This plate closes the back of a car radio's key panel. Datum: the middle of the key face, y up it, z outwards. The shell's cavity is 39 mm high and 147 wide, widening to 157 below y -13, and ends at z -9. The key board's back lies at z -7.3 and needs support against 30 N presses. Within x ±6 the board is cut away beyond y ±11, and the space there is free up to z -1.5. Screws of 2 mm stand at x ±26, y ±14; ±71.5, -16; and ±67, 17.2. On each side a 3 mm stud, reaching in to x 72.6, slides at z -4.5 between y -8.5 and 9.4; it enters from behind at y 12 and can pull backwards with 35 N. For it the shell's side walls are slotted from y -10.5 to 13.7, from z -2.9 to the open back. A detachable display hangs behind: its plate fills z -9.2 to -10.5, with slots 10.3 mm wide whose outer edges are at y ±15.5. Its 3.8 mm screw heads rise to z -7.5 at x ±57, y ±12, and a 13 x 4 mm contact block passes at x 15, y -13. Make 100,000 a year.

One PC-ABS moulding does three jobs: it backs the board, guides the studs and holds the display.

The plate is 1.7 mm thick, so it fills the space behind the board and supports nearly all of it. Holes of 4.4 mm swallow the display's screw heads, which keeps the two halves 0.2 mm apart.

At each side a rail rises to 0.1 mm below the stud. It stops at y 10.3, where a 3.4 mm gate lets the stud in. The screws at x ±67 sit close to the gates and hold the plate against the 35 N pull.

The display's catches need length to flex. A straight hook would have about 2 mm from plate to barb. I fold each hook forwards through an opening and back again, which gives a free leaf of 6.9 mm. For the 0.7 mm barb its strain is at most 2.7 %. The barb slopes both ways, so the display pushes on and pulls off by hand.

The model, in FreeCAD:

```python
"""Key base."""

import math

import FreeCAD as App
import Part
from FreeCAD import Vector

SIDES = (-1, 1)
DRAFT = 1
CLEAR_M2 = 2.4
BOARD_T = 1
PANEL_H, KEY_W, PANEL_W, SHELL_D, SHELL_GAP, WALL, LID_T = 42, 150, 160, 9, 0.2, 1.5, 1.3
BOARD_Z = -6.3
BASE_T = SHELL_D + BOARD_Z - BOARD_T
KEY_SCREWS = [(s * x, y) for s in SIDES for x, y in ((26, -14), (26, 14), (71.5, -16))]
CORNER_SCREWS = [(s * 67, 17.2) for s in SIDES]  # they hold the key base beside the gates in its rails
DISPLAY_SCREWS = [(s * 57, k * 12) for s in SIDES for k in SIDES]
HOOK_Y, HOOK_W, CATCH_Z, BARB, LEAD_IN = 15.5, 10, -SHELL_D - SHELL_GAP - LID_T, 0.7, (0.5, 0.9)
LINK_AT, LINK = (15, -13), (13, 4)  # spring contacts to the display
EYE = (16.5, -4.5)
STUD_SHUT = (-8.5, -4.5)
GATE_Y, GATE_W = 12, 3.4  # where a stud enters its slot in the panel
BRACKET_X = 75.3
CAM_COLLAR = 0.9
CAM_X = BRACKET_X - CAM_COLLAR
GROOVE = 2.2
STUD_D = 3
STUD_END = CAM_X - GROOVE + 0.4


def key_plate(inset, t):
    """A plate on the shell's open side, inset from the key outline."""
    step_x, step_y = (PANEL_W - KEY_W) / 2, 3
    drop = inset * (math.hypot(step_x, step_y) - step_y) / step_x  # of the sloping shoulder's corners
    half = [
        (PANEL_W / 2 - inset, -PANEL_H / 2 + inset, 6 - inset),
        (PANEL_W / 2 - inset, -13 - drop, 3 - inset),
        (KEY_W / 2 - inset, -10 - drop, 1 + inset),
        (KEY_W / 2 - inset, PANEL_H / 2 - inset, 3 - inset),
    ]
    corners = half + [(-x, y, r) for x, y, r in half[::-1]]
    points = [Vector(x, y, -SHELL_D) for x, y, r in corners]
    plate = Part.Face(Part.makePolygon(points + points[:1])).extrude(Vector(0, 0, t))
    for x, y, r in corners:
        middle = Vector(x, y, -SHELL_D + t / 2)
        edge = min(plate.Edges, key=lambda e: e.CenterOfMass.distanceToPoint(middle))
        plate = plate.makeFillet(r, [edge])
    return plate


def block(x, y, length, width, height):
    """A box on the floor, centred on x and y."""
    return Part.makeBox(length, width, height, Vector(x - length / 2, y - width / 2, -SHELL_D))


def round_corners(box, r):
    """Fillet the upright edges of a box."""
    uprights = [e for e in box.Edges if abs(e.tangentAt(e.FirstParameter).z) > 0.9]
    return box.makeFillet(r, uprights)


def rectangle(x, y, length, width, z):
    """A rectangular wire, centred on x and y."""
    dx, dy = length / 2, width / 2
    points = [Vector(x + i * dx, y + j * dy, z) for i, j in ((-1, -1), (1, -1), (1, 1), (-1, 1))]
    return Part.makePolygon(points + points[:1])


side, tip = KEY_W / 2, CATCH_Z - BARB - LEAD_IN[1]

# backs the whole board against a hard press
base = key_plate(WALL + 0.2, BASE_T)

# holes for its own screws, the display's screw heads and the contact block
screws = [Part.makeCylinder(CLEAR_M2 / 2, 2, Vector(x, y, -SHELL_D)) for x, y in KEY_SCREWS + CORNER_SCREWS]
heads = [Part.makeCylinder(4.4 / 2, 2, Vector(x, y, -SHELL_D)) for x, y in DISPLAY_SCREWS]
link = round_corners(block(*LINK_AT, LINK[0] + 1, LINK[1] + 1, 2), 0.5)
base = base.cut(screws + heads + [link])

# rails under the studs, with a gate to hang the panel on
rail_y0, rail_y1 = STUD_SHUT[0] - 1.5, GATE_Y - GATE_W / 2
rail_h = SHELL_D + EYE[1] - STUD_D / 2 - 0.1
narrowing = 2 * rail_h * math.tan(math.radians(DRAFT))
rails = []
for s in SIDES:
    x, y = s * (side - 1.1), (rail_y0 + rail_y1) / 2
    foot = rectangle(x, y, 1.8, rail_y1 - rail_y0, -SHELL_D)
    top = rectangle(x, y, 1.8 - narrowing, rail_y1 - rail_y0 - narrowing, -SHELL_D + rail_h)
    rails.append(Part.makeLoft([foot, top], True, True))
base = base.fuse(rails).removeSplitter()

hook_slots = [round_corners(block(0, s * (HOOK_Y - 0.55), HOOK_W + 2, 4.1, BASE_T), 0.5) for s in SIDES]
gates = [
    block(s * (STUD_END - 0.5 + side) / 2, GATE_Y, side - STUD_END + 0.5, GATE_W, BASE_T)
    for s in SIDES
]
base = base.cut(hook_slots + gates)

# folded hooks with a ramp each way, so that the display pulls off by hand
profile = [Vector(-HOOK_W / 2, HOOK_Y + y, z) for y, z in (
    (-3.9, -SHELL_D), (-3.75, -3), (-0.25, -3), (-0.1, CATCH_Z + 0.1),
    (BARB, CATCH_Z - BARB), (BARB - LEAD_IN[0], tip),
    (-1.3, tip), (-1.45, -4.3), (-2.5, -4.3), (-2.6, -SHELL_D),
)]
hook = Part.Face(Part.makePolygon(profile + profile[:1])).extrude(Vector(HOOK_W, 0, 0))
base = base.fuse([hook, hook.mirror(Vector(0, 0, 0), Vector(0, 1, 0))]).removeSplitter()

result = base
Part.show(result)
```
